- Hangs a swinging landing leg and its drive under a drone's hub; 60 a year.
- Datum: the leg's pin; u outward, v up, w along the pin.
- Deck underside at v = 23.5. M3 screws at (u, w) = (-16, 0) into the deck, and (39, ±21) and (69, ±21) into a rigid metal bracket above it.
- Leg root: 26 mm wide, on a 6 mm pin spanning 48 mm. The leg, up to 28 mm thick, swings from 5° above level to 69° below.
- Drive unit: bolts to a face at w = -44, its shaft at (43, -23). M3 holes lie at -8 and 25 along u and ±9 along v from the shaft. A crank's 14.9 mm journal needs a bearing there.
- A rotor arm 35.6 mm wide folds down through the deck outside u = 61.
- Under the deck, the arm's cable tie loops across (u, w) = (2, 0), and a battery bay's screw has its head, 5.5 mm wide and 2.4 mm high, at (56, -35.8).
- Landing on snow: 152 N upward at u = 183, and 574 N on the crank.

Pivot, drive wall and flange lie at three levels, and only 60 are needed, so the mount is one printed piece of PA12 with its bores finished in a jig.

The landing load tips the mount about its outer end. I therefore run the 9 mm flange out to u = 75 as two toes, 36.6 mm apart, and the arm folds between them. If the two screws at u = 39 hold alone, each takes 152 × 108 / 36 / 2 = 228 N. A 7 mm washer spreads that to 8 MPa, besides the preload.

Two cheeks of 10.6 mm hold the pin. The drive's wall is 13 mm thick and reamed to 15 mm for the journal, which keeps the crank's load off the drive's shaft. The crank pushes from outside the wall, so the bearing's edge is the place to watch in drop tests.

A hollow gusset ties that wall to the near cheek, with an 8 mm hole for loose powder. A round groove lets the raised leg lie close.

The part in FreeCAD (millimetres):

```python
"""Leg mount."""

import math
import FreeCAD as App
import Part
from FreeCAD import Vector

BAY_AT = (0, 60, 120, 180, 240, 300)
PLATE_T = 1.5
FLOOR_Z = 515
FOLD_R = 165
ROOT_W = 48
ROOT_GAP = 36
ROOT_OUT = 10
ROOT_SCREW_Y = 21
ROOT_SCREWS_LOW = (-26, 4)
PIVOT_D = 6.1  # in nylon, drilled after sintering
BAY_SCREW = (153, 47)
TIE_R = 102
LEG_Y = 100
LEG_Z = 490
LEG_UP = 5
STRUT_D = 22
CRANK_AT = (43, -23)
RETRACT_W = -44
RETRACT_WALL = 13
RETRACT_GRIP = 11.2
JOURNAL_D = 15
RETRACT_HOLES = [(u, v) for u in (-8, 25) for v in (-9, 9)]
MOUNT_TOP, MOUNT_T = FLOOR_Z - PLATE_T - LEG_Z, 9
MOUNT_SCREWS = [(-16, 0), *((FOLD_R + x - LEG_Y, w) for x in ROOT_SCREWS_LOW for w in (-ROOT_SCREW_Y, ROOT_SCREW_Y))]
MOUNT_TOE, MOUNT_FORK = FOLD_R + ROOT_OUT - LEG_Y, ROOT_GAP + 0.6  # two toes carry the leg's moment into the root bracket, and the arm folds between them
M3_CLEAR = 3.4
SIDES = (-1, 1)


def polar(r, angle, about=(0, 0)):
    return about[0] + r * math.cos(math.radians(angle)), about[1] + r * math.sin(math.radians(angle))


def spun(point, angle):
    return polar(point[1], angle + 90, polar(point[0], angle))


def rod(a, b, d):
    run = Vector(*b) - Vector(*a)
    return Part.makeCylinder(d / 2, run.Length, Vector(*a), run)


def bore(mouth, floor, d, lead=0.5):
    """A hole with a lead-in at its mouth."""
    run = Vector(*floor) - Vector(*mouth)
    cone = Part.makeCone(d / 2 + lead, d / 2 - lead, 2 * lead, Vector(*mouth), run)
    return rod(mouth, floor, d).fuse(cone)


def outline(points):
    return Part.Face(Part.makePolygon([Vector(*p) for p in [*points, points[0]]]))


def prism(points, z, height):
    return outline([(x, y, z) for x, y in points]).extrude(Vector(0, 0, height))


under, cheek, fork = MOUNT_TOP - MOUNT_T, ROOT_W / 2 + 2, MOUNT_FORK / 2
toes = [(MOUNT_TOE, RETRACT_W), (MOUNT_TOE, -fork), (61, -fork), (52, -12), (52, 12), (61, fork), (MOUNT_TOE, fork), (MOUNT_TOE, cheek)]
bay_x, bay_y = spun((BAY_SCREW[0], -BAY_SCREW[1]), BAY_AT[2])

plate = [(-22, -7), (-14, -cheek), (4, RETRACT_W), *toes, (-14, cheek), (-22, 7)]
mount = outline([(x, under, w) for x, w in plate]).extrude(Vector(0, MOUNT_T, 0))
tie = prism([(7, under), (7, -5), (28, -18), (31, -18), (31, under)], RETRACT_W, -RETRACT_W - 14.5)  # ties the retract's wall to the pivot's cheek
mount = mount.fuse(tie).removeSplitter()

pocket = prism([(11, under - 2), (11, -2), (26, -11), (26, under - 2)], RETRACT_W + 5, -RETRACT_W - 5 - ROOT_W / 2)
pocket = pocket.makeFillet(3, [e for e in pocket.Edges if e.BoundBox.ZLength > 1])
mount = mount.cut(pocket)
mount = mount.cut(rod((19, 3, RETRACT_W), (19, 3, 0), 8))  # lets the powder out
mount = mount.cut(rod(polar(12, LEG_UP), polar(60, LEG_UP), STRUT_D + 8))  # the raised leg lies here

cheek_t = ROOT_W / 2 - 13.4
for s in SIDES:
    z = 13.4 if s > 0 else -ROOT_W / 2
    eye = Part.makeCylinder(9, cheek_t, Vector(0, 0, z))
    web = prism([(-9, 0), (9, 0), (20, under), (-14, under)], z, cheek_t)
    mount = mount.fuse(eye.fuse(web).removeSplitter()).removeSplitter()
wall = prism([(4, MOUNT_TOP), (28, -14), (28, -39), (MOUNT_TOE, -39), (MOUNT_TOE, MOUNT_TOP)], RETRACT_W, RETRACT_WALL)
mount = mount.fuse(wall).removeSplitter()

face = RETRACT_W + RETRACT_WALL
mount = mount.cut(bore((0, 0, ROOT_W / 2), (0, 0, -ROOT_W / 2), PIVOT_D))
mount = mount.cut(bore((*CRANK_AT, face), (*CRANK_AT, RETRACT_W), JOURNAL_D, 0.3))
for u, v in RETRACT_HOLES:
    x, y = CRANK_AT[0] + u, CRANK_AT[1] + v
    mount = mount.cut(rod((x, y, RETRACT_W), (x, y, face), M3_CLEAR))
    mount = mount.cut(rod((x, y, RETRACT_W + RETRACT_GRIP), (x, y, face), 2 * 3.1))
mount = mount.cut(rod((CRANK_AT[0] + 19, CRANK_AT[1], RETRACT_W), (CRANK_AT[0] + 19, CRANK_AT[1], face), 12))
mount = mount.cut(Part.makeBox(8, MOUNT_T, 18, Vector(TIE_R - LEG_Y - 4, under, -9)))  # room for the arm's cable tie
mount = mount.cut(rod((bay_y - LEG_Y, MOUNT_TOP, bay_x), (bay_y - LEG_Y, MOUNT_TOP - 3, bay_x), 7))  # and for the head of a bay's screw
for u, w in MOUNT_SCREWS:
    mount = mount.cut(rod((u, under, w), (u, MOUNT_TOP, w), M3_CLEAR))

result = mount.removeSplitter()
Part.show(result)
```
